- Holds a robot's front body panel off two upright masts. Two per robot, one above the other; six a year.
- Datum: x forward from the masts' front faces, y from the centreline, z from the panel's row of studs.
- Masts: T-slots at y = ±90.5, which take M5 nuts at any height.
- Panel: inside face at x = 123.5, with M3 weld studs at y = -70, 0 and +70. Each stud has a welded foot of up to 5 mm across, and takes a lock nut on a wide washer, 9 mm across and 0.8 mm thick.
- The panel's side flanges reach back to x = 105, with their inner faces at y = ±98.5.
- Under the lower stay a laser scanner stands up to z = -30.
- Load: a 57 N push on the panel, shared by both stays.
- Hidden, dry.

The push runs straight back to the masts, so a flat web edge-on to it is enough. The stay is a Z of 2 mm 5052: a level web, a 22 mm flange down on the masts and a 22 mm flange up behind the panel. The two screw rows are 26 mm apart in height, and 29 N × 26 mm on 180 × 2²/6 = 120 mm³ is only 6 MPa.

At the masts it is 201 mm wide, to reach both slots. That would run into the panel's side flanges, so it tapers to 180 mm between x = 60 and 95, before they begin. The web lies 14 mm below the studs and stays 16 mm above the scanner.

The three panel holes are 6 mm, so that the studs' welded feet sink into them and the panel lies flat on the flange. An M3 nut is only 5.5 mm across flats and would find no seat there, so the 9 mm washers must go under the nuts to bridge the holes. The blank is laser cut, bent twice and tumbled.

The part in FreeCAD (millimetres):

```python
"""Front stay. A Z whose web stands edge-on behind the front panel; x = 0 lies on the masts, and z = 0 is the web's underside."""

import math

import FreeCAD as App
import Part
from FreeCAD import Vector

FORE = Vector(1, 0, 0)
SIDES = (-1, 1)
THIN = 1.5
PANEL = 2
CLEAR = {3: 3.4, 4: 4.5, 5: 5.5, 6: 6.6}
STUD_SEAT = {3: 6, 5: 8}
BODY_FRONT = 240
STAY_FLANGE = 22
STAY_HOLE = 14
STAY_NOSE_W = 180
STAY_TAPER = (60, 95)
STAY_STUD_Y = (-70, 0, 70)
PROFILE = 20
TOWER_W = 204
MAST_X = 95
MAST_Y = TOWER_W / 2 - THIN - PROFILE / 2


def holes(points, d, depth):
    """Cylinders running forward from x = 0, at points in y and height."""
    return [Part.makeCylinder(d / 2, depth, Vector(0, y, z), FORE) for y, z in points]


def outline(points):
    """A polygon through (x, y) or, for a rounded corner, (x, y, radius)."""
    flat = [Vector(p[0], p[1], 0) for p in points]
    edges, ends = [], []
    for k, (p, corner) in enumerate(zip(points, flat)):
        if len(p) == 2:
            ends.append((corner, corner))
            continue
        radius = p[2]
        before = (flat[k - 1] - corner).normalize()
        after = (flat[(k + 1) % len(flat)] - corner).normalize()
        half = before.getAngle(after) / 2
        start = corner + before * (radius / math.tan(half))
        end = corner + after * (radius / math.tan(half))
        middle = corner + (before + after).normalize() * (radius / math.sin(half) - radius)
        edges.append(Part.Arc(start, middle, end).toShape())
        ends.append((start, end))
    for (_, a), (b, _) in zip(ends, ends[1:] + ends[:1]):
        edges.append(Part.LineSegment(a, b).toShape())
    return Part.Face(Part.Wire(Part.sortEdges(edges)[0]))


def bent(corners, thickness):
    """Section of a sheet with square bends. One face runs through the corners (x, y, inside radius); the metal lies to its left."""
    points = [Vector(c[0], c[1], 0) for c in corners]
    ways = [(b - a).normalize() for a, b in zip(points, points[1:])]
    lefts = [Vector(-w.y, w.x, 0) * thickness for w in ways]
    face, back = [corners[0][:2]], [tuple(points[0] + lefts[0])[:2]]
    for k, (x, y, radius) in enumerate(corners[1:-1]):
        outside = ways[k].cross(ways[k + 1]).z > 0
        face.append((x, y, radius + thickness * outside))
        back.append((*tuple(points[k + 1] + lefts[k] + lefts[k + 1])[:2], radius + thickness * (not outside)))
    return outline([*face, corners[-1][:2], tuple(points[-1] + lefts[-1])[:2], *back[::-1]])


length, y, nose = BODY_FRONT - THIN - MAST_X - PROFILE, MAST_Y + PROFILE / 2, STAY_NOSE_W / 2
edge = [(0, y), (STAY_TAPER[0], y), (STAY_TAPER[1], nose), (length, nose)]

section = bent([(PANEL, PANEL - STAY_FLANGE), (PANEL, 0, PANEL), (length, 0, PANEL), (length, STAY_FLANGE)], PANEL)
section.rotate(Vector(0, 0, 0), Vector(1, 0, 0), 90)
section.translate(Vector(0, y, 0))
part = section.extrude(Vector(0, -2 * y, 0))

plan = outline([*edge, *[(u, -v) for u, v in edge[::-1]]])
plan.translate(Vector(0, 0, -STAY_FLANGE))
part = part.common(plan.extrude(Vector(0, 0, 2 * STAY_FLANGE)))

part = part.cut([
    *holes([(j * MAST_Y, PANEL - STAY_HOLE) for j in SIDES], CLEAR[5], length),
    *holes([(v, STAY_HOLE) for v in STAY_STUD_Y], STUD_SEAT[3], length),
])

result = part.removeSplitter()
Part.show(result)
```
